- Internal gear of a 75:1 strain wave reducer. It turns with the output and passes the torque to the robot's next link.
- Datum: its seat on the output ring. That ring offers a 47 mm recess, 1.6 deep, and on a 53 mm circle eight M3 threads from 0°, four M2.5 from −22.5°, and a 2.5 mm dowel at 22.5°, 2 mm proud.
- The link, in front, has a 59 H7 bore and a flat face; its eight M3 screws pass through to the ring's threads.
- A fixed ring around it has a 61 mm mouth and ends at +1.0.
- Mating flexible gear: 148 teeth, module 0.3, tips at radius 22.19 when round, toothed from +0.3 to +4.8. Its teeth are 0.31 mm wide at the tips, and their flanks lean 24°. A wave lifts it 0.26 mm over the balls at +2.3, and 0.30 at its front end.
- Torque: 15.7 N m rated, 69.5 in a crash.
- Quantity: 3,000 a year.

A ratio of 75 with two teeth of difference fixes 150 teeth. I turn the part from 42CrMo4 tube sold at 30 HRC, drill it, broach the teeth straight through, tumble and blacken it. No hardening follows, so nothing distorts.

The tips lie at radius 22.22, so the round flexible gear slides in with 0.03 mm to spare. The roots lie at 22.62, clear of its tips at 22.19 + 0.30 = 22.49. The flanks lean 23°, and a 0.17 mm radius on the tips lets the teeth enter without striking.

A 46.99 mm hub, 1.3 long, centres the gear in the ring. The 59 mm outside, 4.5 thick, is the link's pilot and clears the fixed mouth by 1 mm a side.

The link needs a flat face, so the M2.5 heads sink into pockets 2.9 deep that open to the rim. They end 0.4 mm below the face, with 1.6 mm of flange under them.

The model, in CadQuery:

```python
"""Circular spline. z = 0 is the rear end of its hub; the seat, from which the brief measures, lies at z = 1.3, and +Z points to the link."""

import math
import cadquery as cq

BREAK, FINE_BREAK = 0.3, 0.1  # lead-ins and edge breaks
SLIP = 0.01  # clearance on the diameter of each pilot
PIN_PLAY = 0.1
PIN_ROOM = 1  # beyond a dowel in its blind hole
DRILL_POINT = 140
MODULE = 0.3
FLEX_TEETH = 148
SPLINE_TEETH = FLEX_TEETH + 2
SHIFT = -0.6
ADDENDUM = 0.17  # stub teeth
SPLINE_DEDENDUM = MODULE
TIP_CLEAR = 0.03  # the flexspline, still round, passes through the circular spline; the wave then meshes them 0.23 deep
SPLINE_GAP, SPLINE_FLANK = 0.515, 23  # width at the tips before rounding, and lean: flank lies on flank, without play, from 3 to 25 degrees beside each lobe
SPLINE_TIP_ROUND = 0.17  # tip relief: the teeth enter 0.05 clear, and the momentary torque winds them up by 0.02
PAST_TIP = 0.01  # the broach clears the turned tips
FLEX_PITCH_R = MODULE * (FLEX_TEETH / 2 + SHIFT)
FLEX_TIP_R = FLEX_PITCH_R + ADDENDUM
SPLINE_TIP_R, SPLINE_ROOT_R = FLEX_TIP_R + TIP_CLEAR, MODULE * (SPLINE_TEETH / 2 + SHIFT) + SPLINE_DEDENDUM
SPLINE_FLANK_R = SPLINE_TIP_R - PAST_TIP + SPLINE_TIP_ROUND * (1 - math.sin(math.radians(SPLINE_FLANK)))  # where the straight flank begins
SPLINE_PIN_D = 2.5
SPLINE_PIN_PROUD = 2
SPLINE_D = 59  # h7 pilot for the driven link
SPLINE_T = 4.5
SPLINE_HUB_D, SPLINE_HUB_L = 47, 1.3
OUTPUT_PCD = 53
OUTPUT_COUNT = 8
OUTPUT_HOLE = 3.4  # ISO 273 medium, for M3
SPLINE_SCREW_HOLE = 2.9
SPLINE_SCREW_COUNT = 4
SPLINE_SCREW_ANGLE = -180 / OUTPUT_COUNT
SPLINE_PIN_ANGLE = 180 / OUTPUT_COUNT
POCKET_W, POCKET_DEPTH, POCKET_BREAK = 5.5, 2.9, 0.2
SPLINE_W = SPLINE_HUB_L + SPLINE_T
SPLINE_PIN_DEPTH = SPLINE_PIN_PROUD + PIN_ROOM


def polar(radius, angle):
    return radius * math.cos(math.radians(angle)), radius * math.sin(math.radians(angle))


def circle_of(pcd, count, start=0):
    return [polar(pcd / 2, start + 360 * k / count) for k in range(count)]


OUTPUT_HOLES = circle_of(OUTPUT_PCD, OUTPUT_COUNT)
SPLINE_SCREWS = circle_of(OUTPUT_PCD, SPLINE_SCREW_COUNT, SPLINE_SCREW_ANGLE)
SPLINE_PIN_AT = polar(OUTPUT_PCD / 2, SPLINE_PIN_ANGLE)


def turned(points):
    """A half section, from (radius, z) corners, revolved about Z."""
    return cq.Workplane("XZ").polyline(points).close().revolve(360, (0, 0, 0), (0, 1, 0))


def drilled(d, depth, mouth):
    """What a drill takes out above z = 0: countersunk mouth, and the point."""
    r = d / 2
    return turned([(0, 0), (r + mouth, 0), (r, mouth), (r, depth), (0, depth + r / math.tan(math.radians(DRILL_POINT / 2)))])


def spline_gap(r):
    """Half the width of the circular spline's gap at r: a straight flank, which runs into the radius at the tooth's tip."""
    lean = math.radians(SPLINE_FLANK)
    half = SPLINE_GAP / 2 - (max(r, SPLINE_FLANK_R) - SPLINE_TIP_R) * math.tan(lean)
    from_centre = SPLINE_TIP_ROUND * math.sin(lean) + max(SPLINE_FLANK_R - r, 0)
    return half + SPLINE_TIP_ROUND * math.cos(lean) - math.sqrt(max(SPLINE_TIP_ROUND ** 2 - from_centre ** 2, 0))


def flank(radii, half_width, side):
    """Points on one side of a gap that lies on +X."""
    return [polar(r, side * math.degrees(half_width(r) / r)) for r in radii]


def spline_gap_cutter():
    """One gap of the circular spline, on +X."""
    radii = (SPLINE_TIP_R - PAST_TIP, SPLINE_TIP_R + PAST_TIP, SPLINE_FLANK_R, SPLINE_ROOT_R)
    left, right = (flank(radii, spline_gap, side) for side in (1, -1))
    return (
        cq.Workplane("XY")
        .moveTo(*left[0])
        .threePointArc(left[1], left[2])
        .lineTo(*left[3])
        .lineTo(*right[3])
        .lineTo(*right[2])
        .threePointArc(right[1], right[0])
        .close()
        .extrude(SPLINE_W)
    )


def circular_spline_section():
    r, hub, bore = SPLINE_D / 2, (SPLINE_HUB_D - SLIP) / 2, SPLINE_TIP_R
    return [(bore + BREAK, 0), (hub - BREAK, 0), (hub, BREAK), (hub, SPLINE_HUB_L), (r - BREAK, SPLINE_HUB_L), (r, SPLINE_HUB_L + BREAK),
            (r, SPLINE_W - BREAK), (r - BREAK, SPLINE_W), (bore + BREAK, SPLINE_W), (bore, SPLINE_W - BREAK), (bore, BREAK)]


spline = (
    turned(circular_spline_section())
    .copyWorkplane(cq.Workplane("XY", origin=(0, 0, SPLINE_W)))
    # pockets for the screw heads, open to the rim
    .polarArray(OUTPUT_PCD / 2 + POCKET_W / 2, SPLINE_SCREW_ANGLE, 360, SPLINE_SCREW_COUNT)
    .slot2D(2 * POCKET_W, POCKET_W)
    .cutBlind(-POCKET_DEPTH)
    # their edges, chamfered
    .polarArray(OUTPUT_PCD / 2 + POCKET_W / 2, SPLINE_SCREW_ANGLE, 360, SPLINE_SCREW_COUNT)
    .slot2D(2 * POCKET_W + 2 * POCKET_BREAK, POCKET_W + 2 * POCKET_BREAK)
    .cutBlind(-2 * POCKET_BREAK, taper=45)
    .pushPoints(SPLINE_SCREWS)
    .hole(SPLINE_SCREW_HOLE)
    .pushPoints(OUTPUT_HOLES)
    .cskHole(OUTPUT_HOLE, OUTPUT_HOLE + 2 * FINE_BREAK, 90)
)
spline = spline.cut(drilled(SPLINE_PIN_D + PIN_PLAY, SPLINE_PIN_DEPTH, BREAK).translate((*SPLINE_PIN_AT, SPLINE_HUB_L)))

# internal teeth
gap = spline_gap_cutter().val()
gaps = cq.Workplane("XY").polarArray(0, 0, 360, SPLINE_TEETH).eachpoint(lambda loc: gap.moved(loc), True)

result = spline.cut(gaps)
```
